- Job: outer shape of a 42 g toy quadcopter that looks like a twin-fin fighter jet. It fences the rotors and takes a 1 m fall (0.41 J).
- Datum: on the floor, midway between the wing rotors; nose toward -y, z up.
- Propellers: 42 mm across, at (±46, 0) and (0, ±50.5), z 23 to 29.
- Carrier, entering from below: crossed blocks of 25.8 x 47, 49 x 16.4 and 10 x 56.6 mm, widest at z 17.4, tops at z 22. Electronics above it reach z 24, the lights' collars z 25.4.
- Lid from above: 27.6 x 48.8 mm, lip at z 29.7; four 5.3 mm bosses at (±10.8, ±21.2) down to z 27.7, on 3.6 mm carrier posts.
- 3 mm lights face each rotor at z 23.5.
- Aerial: from (-10, 14.2), heading 135° from +x, 29.5 mm long, z 21.3.
- Switch lever: (16.4, 0), tip at z 8.5, worked by a fingertip.
- Limits: 280 x 200 x 65 mm, 8 g.
- 200,000 a year.

Eight grams for a shape this size, which must also cushion a fall, points to bead foam. Moulded solid, about 148 cm³ at 45 g/L weighs 6.7 g. A two-part steam mould forms it.

The rotor holes are 47 mm across at a waist at z 20, which leaves 2.5 mm round the blade tips. They open by 1° upward and downward from there, because the mould parts at the waist.

At the wing rotors the wing alone would be too low a fence. On their outer side its skin lies at z 23.1, while the blade tips sweep z 25.2 to 26.1, up to 3 mm above it. So these two holes have a rim 6 mm wide that rises to z 27, 0.9 mm above the tips, wherever the foam round them is lower; the two rims add about 0.2 g. The panel lines stop at the rims, because a groove down to the skin would cut them through, and the steam vents stand clear of them.

The belly pocket leaves 0.3 mm round the carrier at its widest and bears on its top at z 22. The lid's recess has its floor at z 30.2, so the lip presses 0.5 mm into the foam and clamps the body without glue. The ways for lights and aerial open downward, so the body drops over a finished carrier. A scoop under the switch lets a fingertip in.

The fins taper from 7.4 mm at the root to 5.6 mm at the tip, still thick enough for beads to fill. One nose foot and two main feet stand on the floor.

The model, in build123d:

```python
"""Body."""

import functools
import math
from bisect import bisect
from build123d import *

WING_ROTOR, END_ROTOR = 46, 50.5
ROTORS = {  # distance from the centre, heading of the arm, way of turning (1 is anticlockwise from above), blade angle
    "nose": (END_ROTOR, -90, -1, 89),
    "left": (WING_ROTOR, 0, 1, 0),
    "tail": (END_ROTOR, 90, -1, 84),
    "right": (WING_ROTOR, 180, 1, 6),
}
DUCT_R, DUCT_WAIST = 23.5, 20
RIM_W, RIM_Z = 6, 27  # round the wing rotors' holes, whose blade tips sweep up to z 26.1
FOAM_DRAFT, EDGE_R, PLANFORM_Z = 2, 1.2, (7, 35)
PLANFORM = [(3, -102.5, 0), (29.5, -76.5, 2), (31, -50, 12), (90, -8, 4), (90, 23, 4), (79.5, 34, 4), (37.5, 48, 4),
            (58, 65.5, 3), (57.5, 91, 3), (12, 82.5, 6)]  # x, y, corner radius
SPAN_STATIONS = (0, 12, 20, 28, 36, 48, 70, 96)
TOP_SKIN = {  # y: height at each span station
    -108: (29, 27, 24.5, 22.5, 21.5, 20.5, 18.5, 16),
    -94: (30.5, 28, 25.5, 23, 22, 21, 19, 16.5),
    -76: (32.5, 30.3, 27.3, 24, 22.5, 21.5, 19.5, 17),
    -54: (32, 30.5, 28, 25.5, 24.3, 23, 20.5, 17.5),
    -28: (31.4, 31, 29.2, 27.3, 26.3, 25, 22, 18),
    0: (31.4, 31, 29.4, 27.8, 26.8, 25.5, 23, 19),
    26: (31.4, 31, 29.2, 27.2, 26.2, 25, 22.7, 19.3),
    52: (28.3, 28, 26.8, 25.4, 24.7, 24.2, 22.7, 19.5),
    76: (26, 25.8, 25.2, 24.4, 23.9, 23.3, 22, 20),
    96: (24.5, 24.3, 23.8, 23.2, 22.7, 22.2, 21.2, 19.5),
}
UNDER_SKIN = {
    -108: (25, 23.5, 21, 19, 18, 17, 15, 12.5),
    -94: (23.5, 24, 22, 19.7, 18.5, 17.5, 15.5, 13),
    -76: (18.5, 19.3, 20, 20.2, 18.8, 17.8, 15.8, 13),
    -54: (10.5, 11, 12, 14.5, 19, 18.5, 16, 13),
    -28: (8.5, 8.5, 9, 13, 19.3, 19, 17, 13.5),
    0: (8.5, 8.5, 9, 14, 19.3, 18.5, 16.3, 14),
    26: (14.5, 14.5, 14.5, 15.5, 19, 18.3, 16.5, 14.5),
    52: (17, 17, 17.2, 17.7, 18.7, 18.7, 17.3, 15),
    76: (17.5, 17.5, 17.8, 18, 18, 18, 16.8, 15),
    96: (18, 18, 18, 17.8, 17.5, 17.2, 16.2, 14.8),
}
NOSE_Z = 28
NOSE = [(-151.5, 0), (-149.7, 3.2), (-143.5, 5.4), (-132, 7.3), (-118, 8.5), (-100, 9), (-86, 8.5), (-68, 6.6)]  # y, radius
CANOPY_Y, CANOPY_Z, CANOPY_HALF, CANOPY_R = -106, 31.6, 31.5, 7.3
FIN_X, FIN_ROOT_T, FIN_TIP_T, FIN_EDGE_R = 29, 7.4, 5.6, 2.1
FIN = [(31, 29, 0), (47, 54.5, 9), (60, 55.3, 4), (64.5, 29, 0)]  # y, z, corner radius
FIN_LINES, FIN_LINE_DEPTH = (48, 56.5), 0.4
PLINTH_Y, PLINTH_W, PLINTH_Z = (28.5, 66), 9, (22.5, 30.5)
NOZZLE_X, NOZZLE_Z, NOZZLE_END = 10.4, 22.3, 98.5
BARREL_R, BARREL_Y, PETAL_R = 8.5, (66, 85), (7.3, 6)
FLUTES, FLUTE_R = (-54, -18, 18, 54), 0.6
NOSE_FOOT = ([(-120.5, 32.5, 0), (-107.5, 0, 6), (-96, 0, 5), (-92.8, 32.5, 0)], 0, 5, 6.4, 2)  # profile, x, thickness at the sole and the root, edge radius
MAIN_FOOT = ([(24.5, 21, 0), (26, 0, 3), (36, 0, 3), (42, 21, 0)], 36.7, 6, 7.5, 2)
CHIN_FOOT = ([(-41, 21, 0), (-38, 2, 5), (-26, 2, 5), (-24.5, 21, 0)], 30.7, 5.5, 7, 2.2)
LINE_W, LINE_DEPTH = 0.9, 0.5
PANEL_LINES = [
    [(27, -48.5), (86, -6), (86, 21), (77, 30.5), (37, 43)],
    [(28, -43), (28, -38.5), (40.5, -27), (48, -30), (28, -43)],
    [(53, -24.3), (55, -26)],
    [(70, -9), (72.5, -12), (78, -8), (78, 1.5), (71.5, 1.5)],
    [(71, 5), (82, 5), (82, 12), (75, 19.5), (37, 29.5), (37, 39.5), (49, 36.5), (49, 26.4)],
    [(75, 22), (75, 28.5)],
    [(78.5, 25.5), (78.5, 20), (83.5, 14.5), (83.5, 20), (78.5, 25.5)],
    [(72.5, 25.8), (51.5, 32), (51.5, 35.8), (72.5, 29.3), (72.5, 25.8)],
    [(35.5, 53), (54.5, 68), (54, 87), (22, 81)],
    [(35.5, 61), (47, 70), (48, 81), (35.5, 79), (35.5, 61)],
    [(13.5, -73), (13.5, -76.5), (13, -81), (12.5, -87), (15.5, -86.5), (19.5, -81.5), (16.5, -79), (13, -81)],
    [(13.5, -76.5), (17.5, -76), (22, -74), (24, -62)],
]
RADOME_LINE = [(-9, -136.5), (-5, -139), (-2.5, -136.5), (0, -139.5), (2.5, -136.5), (5, -139), (9, -136.5)]
STEAM_VENTS = [(25, 75), (41, 74), (20, 27), (27, 25), (43.5, 33), (76.5, 11), (82, -3), (30, -27), (41.5, -30.8), (19, -29), (34, -36), (26, -57), (25, -73.5)]
VENT_PIP_R, VENT_RING = 0.4, 1.25
RECESS_Z, CEILING_Z, FOAM_PLAY = 30.2, 24.6, 0.2  # the cover's lip squeezes the recess floor by 0.5
LAMP_WAY, AERIAL_WAY, SCOOP, SCOOP_Z = 4.6, 3, (16, 26), 11.5  # the scoop lets a fingertip at the switch
DRAFT = 1
TUB, TUB_R, TUB_PARTING, TUB_TOP = (25.8, 47), 1.9, 17.4, 22
BAY = (23.5, 44.3)
WING_ROOT = (49, 16.4)
END_ROOT = (10, 56.6)
WING_ROOM = (42.8, 13.2)
POSTS = [(sx * 10.8, sy * 21.2) for sx in (1, -1) for sy in (1, -1)]
POST_D = 3.6
COVER = (27.6, 48.8)
COVER_R = 3
COVER_TOP = 32
BOSS_D = 5.3
BOSS_BOTTOM = 27.7
BOARD_TAB = (18.7, 12.6)
LED_Z = 23.5
AERIAL_AT = (-10, 14.2)
AERIAL_HEADING = 135
AERIAL_Z = 21.3
AERIAL_RUN = 29.5
DOOR_SEAT = 6.4


def slope(degrees):
    return math.tan(math.radians(degrees))


def eased(knots, values, t):
    """The value at t on a smooth curve through the table that never overshoots it."""
    rates = [(b - a) / (v - u) for a, b, u, v in zip(values, values[1:], knots, knots[1:])]
    slopes = [rates[0], *(2 * p * q / (p + q) if p * q > 0 else 0 for p, q in zip(rates, rates[1:])), rates[-1]]
    k = min(max(bisect(knots, t) - 1, 0), len(knots) - 2)
    h = knots[k + 1] - knots[k]
    s = (t - knots[k]) / h
    return (1 - s) ** 2 * ((1 + 2 * s) * values[k] + s * h * slopes[k]) + s * s * ((3 - 2 * s) * values[k + 1] + (s - 1) * h * slopes[k + 1])


def height(skin, x, y):
    span = [-s for s in SPAN_STATIONS[:0:-1]] + list(SPAN_STATIONS)
    return eased(list(skin), [eased(span, row[:0:-1] + row, x) for row in skin.values()], y)


def rounded_outline(corners):
    """A face through (u, v, corner radius)."""
    with BuildSketch(mode=Mode.PRIVATE) as outline:
        Polygon(*[c[:2] for c in corners], align=None)
        for u, v, r in corners:
            if r:
                fillet(outline.vertices().sort_by_distance((u, v, 0))[0], r)
    face = outline.sketch_local.face()
    return face if face.normal_at().Z > 0 else -face


def ribbon(points, width):
    """A line of some width through the points, with round ends."""
    with BuildSketch(mode=Mode.PRIVATE) as line:
        for a, b in zip(points, points[1:]):
            SlotCenterPoint(((a[0] + b[0]) / 2, (a[1] + b[1]) / 2), b, width)
    return line.sketch_local


def drafted(size, z0, z1, radius=0, at=(0, 0), grow=0, draft=DRAFT, bevel=0):
    """A block that is size (+ 2 x grow) at z0 and narrows toward z1, with rounded or bevelled corners."""
    with BuildPart(mode=Mode.PRIVATE) as block:
        with BuildSketch(Plane((*at, z0), x_dir=(1, 0, 0), z_dir=(0, 0, z1 - z0))) as plan:
            Rectangle(size[0] + 2 * grow, size[1] + 2 * grow)
            if radius:
                fillet(plan.vertices(), radius)
            if bevel:
                chamfer(plan.vertices(), bevel + grow * (2 - math.sqrt(2)))
        extrude(amount=abs(z1 - z0), taper=draft)
    return block.part


def peg(d, z0, z1, at=(0, 0), draft=DRAFT):
    """A round post or core pin that is d across at z0 and narrows toward z1."""
    return Solid.make_cone(d / 2, d / 2 - abs(z1 - z0) * slope(draft), abs(z1 - z0), Plane((*at, z0), z_dir=(0, 0, z1 - z0)))


def turned(profile):
    """A solid of revolution about z from (radius, z) corners."""
    with BuildPart(mode=Mode.PRIVATE) as part:
        with BuildSketch(Plane.XZ):
            Polygon(*profile, align=None)
        revolve(axis=Axis.Z)
    return part.part


def both_sides(shape):
    return [shape, shape.mirror(Plane.YZ)]


def along_arm(name):
    """The centre of the craft, with +x along that rotor's arm."""
    return Rot(0, 0, ROTORS[name][1])


def at_rotor(name):
    """The rotor's axis on the floor, with +x outward along its arm."""
    return along_arm(name) * Pos(ROTORS[name][0], 0, 0)


def aerial_place():
    """The aerial's foot, with +x along its run."""
    return Pos(*AERIAL_AT) * Rot(0, 0, AERIAL_HEADING)


@functools.cache
def wing_blank():
    """The room between the upper and the lower skin, before the planform is cut from it."""
    xs = range(-SPAN_STATIONS[-1], SPAN_STATIONS[-1] + 1, 8)
    sections = []
    for y in range(min(TOP_SKIN), max(TOP_SKIN) + 1, 17):
        top, under = (Edge.make_spline([(x, y, height(skin, x, y)) for x in xs], parameters=list(xs)) for skin in (TOP_SKIN, UNDER_SKIN))
        sections.append(Wire([top, Edge.make_line(top @ 1, under @ 1), under, Edge.make_line(under @ 0, top @ 0)]))
    return Solid.make_loft(sections)


def wing():
    """Wings, tailplanes, intakes and centre body as one slab with rounded upper edges."""
    with BuildPart() as slab:
        with BuildSketch(Plane.XY.offset(PLANFORM_Z[0])):
            add(rounded_outline(PLANFORM + [(-x, y, r) for x, y, r in reversed(PLANFORM)]))
        extrude(amount=PLANFORM_Z[1] - PLANFORM_Z[0], taper=FOAM_DRAFT)
        add(wing_blank(), mode=Mode.INTERSECT)
        top = slab.faces().sort_by(SortBy.AREA)[-2:].sort_by(Axis.Z)[-1]
        fillet([e for e in top.edges() if abs((e @ 0.5).X) > 15], EDGE_R)
    return slab.part


def nose(less=0.0):
    axis = Plane((0, 0, NOSE_Z), x_dir=(0, 1, 0), z_dir=(1, 0, 0))
    with BuildPart() as cone:
        with BuildSketch(axis):
            with BuildLine():
                side = Spline(*[(y + less * (r == 0), -max(r - less, 0)) for y, r in NOSE], tangents=((0, -1), (1, 0.15)), tangent_scalars=(1, 1))
                Polyline(side @ 1, (NOSE[-1][0], 0), side @ 0)
            make_face()
        revolve(axis=Axis((0, 0, NOSE_Z), (0, 1, 0)))
    return cone.part


def canopy():
    with BuildPart() as blister:
        with BuildSketch(Plane((0, CANOPY_Y, CANOPY_Z), x_dir=(0, 1, 0), z_dir=(1, 0, 0))):
            Ellipse(CANOPY_HALF, CANOPY_R)
            Rectangle(2 * CANOPY_HALF - 2, 2 * CANOPY_R, align=(Align.CENTER, Align.MAX), mode=Mode.INTERSECT)
        revolve(axis=Axis((0, 0, CANOPY_Z), (0, 1, 0)))
    return blister.part


def keel(profile, x, low_t, high_t, edge_r):
    """A fin or foot: a side profile whose thickness runs from low_t at the bottom to high_t at the top, with rounded edges."""
    z0, z1 = min(p[1] for p in profile) - 1, max(p[1] for p in profile) + 1
    with BuildPart() as plate:
        with BuildSketch(Plane.YZ.offset(x)):
            add(rounded_outline(profile))
        extrude(amount=high_t + low_t, both=True)
        with BuildSketch(Plane.XZ):
            Polygon((x - low_t / 2, z0), (x + low_t / 2, z0), (x + high_t / 2, z1), (x - high_t / 2, z1), align=None)
        extrude(amount=200, both=True, mode=Mode.INTERSECT)
        fillet([e for e in plate.edges() if abs(e.center().X - x) > 1 and abs(e.center().Z - profile[0][1]) > 0.1], edge_r)
    return plate.part


def fin():
    blade = keel(FIN, FIN_X, FIN_ROOT_T, FIN_TIP_T, FIN_EDGE_R)
    low, high = FIN[0][1], FIN[2][1] + 1
    with BuildPart() as part:
        add(blade)
        with BuildSketch(*[Plane((FIN_X, y, 0), x_dir=(1, 0, 0), z_dir=(0, -1, 0)) for y in FIN_LINES]):  # rudder lines on both faces
            Polygon((FIN_ROOT_T / 2 - FIN_LINE_DEPTH, low), (FIN_ROOT_T, low), (FIN_ROOT_T, high), (FIN_TIP_T / 2 - FIN_LINE_DEPTH, high), align=None)
            mirror(about=Plane.YZ)
        extrude(amount=LINE_W / 2, both=True, mode=Mode.SUBTRACT)
        add(drafted((PLINTH_W, PLINTH_Y[1] - PLINTH_Y[0]), *PLINTH_Z, 2, (FIN_X, sum(PLINTH_Y) / 2), draft=FOAM_DRAFT))
    return part.part


def nozzle():
    axis = Axis((NOZZLE_X, 0, NOZZLE_Z), (0, 1, 0))
    with BuildPart() as part:
        with BuildSketch(Plane(axis.position, x_dir=(0, 1, 0), z_dir=(1, 0, 0))):
            add(rounded_outline([(BARREL_Y[0], 0, 0), (BARREL_Y[0], -BARREL_R, 0), (BARREL_Y[1], -BARREL_R, 0.7), (BARREL_Y[1] + 0.5, -PETAL_R[0], 0),
                                 (NOZZLE_END, -PETAL_R[1], 1), (NOZZLE_END, 0, 0)]))
        revolve(axis=axis)
        start, end = axis.position + (0, BARREL_Y[1] + 1.5, PETAL_R[0]), axis.position + (0, NOZZLE_END + 1, PETAL_R[1])
        flute = Solid.make_cylinder(FLUTE_R, (end - start).length, Plane(start, z_dir=end - start))
        add([flute.rotate(axis, a + side) for a in FLUTES for side in (0, 180)], mode=Mode.SUBTRACT)
    return part.part


def duct():
    """A rotor hole: narrowest at its waist, where the mould parts."""
    r, flare = DUCT_R, DUCT_WAIST * slope(DRAFT)
    return turned([(0, 0), (r + flare, 0), (r, DUCT_WAIST), (r + flare, 2 * DUCT_WAIST), (0, 2 * DUCT_WAIST)])


def rim():
    """The left rotor's fence where the wing is lower than its blade tips, as a disc from which the rotor hole is yet to be cut."""
    return peg(2 * (DUCT_R + RIM_W), DUCT_WAIST, RIM_Z, (WING_ROTOR, 0), draft=FOAM_DRAFT)


def frame_pocket():
    """The rooms in the belly for frame, board, lights, aerial and the finger at the switch; the foam bears on the tub's rim and on the four roots."""
    low, through = DOOR_SEAT, 4
    grow = FOAM_PLAY + (TUB_PARTING - low) * slope(DRAFT) + 0.1
    seats = [drafted(TUB, low, TUB_TOP, TUB_R, grow=grow),
             drafted((WING_ROOT[0] + through, WING_ROOT[1]), low, TUB_TOP, grow=grow),
             drafted((END_ROOT[0], END_ROOT[1] + through), low, TUB_TOP, grow=grow)]
    rooms = [drafted(BAY, TUB_TOP - 1, CEILING_Z, 1),
             drafted((2 * BOARD_TAB[0], WING_ROOM[1]), TUB_TOP - 1, CEILING_Z, 1),
             drafted((WING_ROOT[0] + through, LAMP_WAY), TUB_TOP - 1, LED_Z + LAMP_WAY / 2),
             drafted((LAMP_WAY, END_ROOT[1] + through), TUB_TOP - 1, LED_Z + LAMP_WAY / 2),
             *[peg(POST_D + 2 * FOAM_PLAY, TUB_TOP - 1, BOSS_BOTTOM, at) for at in POSTS],
             aerial_place() * drafted((AERIAL_RUN + 1, AERIAL_WAY), low, AERIAL_Z + 1, 1, at=((AERIAL_RUN + 1) / 2, 0), grow=0.3),
             drafted(SCOOP, low, SCOOP_Z, 3, at=(TUB[0] / 2 + SCOOP[0] / 2 - 1, 0), grow=1, draft=10)]
    return seats[0].fuse(*seats[1:], *rooms)


def cover_recess():
    return drafted(COVER, COVER_TOP + 1, RECESS_Z, COVER_R + 0.3, grow=0.3, draft=FOAM_DRAFT).fuse(
        *[peg(BOSS_D + 0.3, RECESS_Z + 0.5, BOSS_BOTTOM - 0.3, at) for at in POSTS])


def panel_grooves():
    """Panel lines of the left side: all that lies over each line, down to an even depth under the upper skin."""
    pattern, floor = [ribbon(points, LINE_W) for points in PANEL_LINES], wing_blank().moved(Pos(0, 0, -LINE_DEPTH))
    with BuildPart() as lines:
        with BuildSketch(Plane.XY.offset(DUCT_WAIST - 3)):
            add(pattern)
        extrude(amount=DUCT_WAIST)
        add(floor, mode=Mode.SUBTRACT)
    return [s for s in lines.solids() if max(v.Z for v in s.vertices()) > COVER_TOP]


def radome_groove():
    line, floor = ribbon(RADOME_LINE, LINE_W), nose(LINE_DEPTH)
    with BuildPart() as groove:
        with BuildSketch(Plane.XY.offset(NOSE_Z + 1.5)):
            add(line)
        extrude(amount=10)
        add(floor, mode=Mode.SUBTRACT)
    return groove.part


def vent_marks():
    """The seven pips that each steam vent of the mould leaves on the left side."""
    ring = [(0, 0), *[(VENT_RING * math.cos(k * math.pi / 3), VENT_RING * math.sin(k * math.pi / 3)) for k in range(6)]]
    pips = [(x + u, y + v) for x, y in STEAM_VENTS for u, v in ring]
    return [Solid.make_cylinder(VENT_PIP_R, 1, Plane((*at, height(TOP_SKIN, *at) - 0.7))) for at in pips]


@functools.cache
def make_body():
    slab, spine, blister, radome, hole = wing(), nose(), canopy(), radome_groove(), duct()
    lines = [s for groove in panel_grooves() for s in both_sides(groove)]
    pips = [s for pip in vent_marks() for s in both_sides(pip)]
    nose_foot, fins, nozzles = keel(*NOSE_FOOT), both_sides(fin()), both_sides(nozzle())
    feet = [*both_sides(keel(*MAIN_FOOT)), *both_sides(keel(*CHIN_FOOT))]
    pocket, recess, rims = frame_pocket(), cover_recess(), both_sides(rim())
    with BuildPart() as fuselage:
        add(spine)
        add(radome, mode=Mode.SUBTRACT)
        add(blister)
    with BuildPart() as body:
        add(slab)
        add([fuselage.part, *fins, *nozzles, *feet, nose_foot])
        add(lines, mode=Mode.SUBTRACT)
        add(rims)  # after the panel lines, which would cut them through
        add([at_rotor(name) * hole for name in ROTORS], mode=Mode.SUBTRACT)
        add([pocket, recess], mode=Mode.SUBTRACT)
        add(pips)
    return body.part


result = make_body()
```
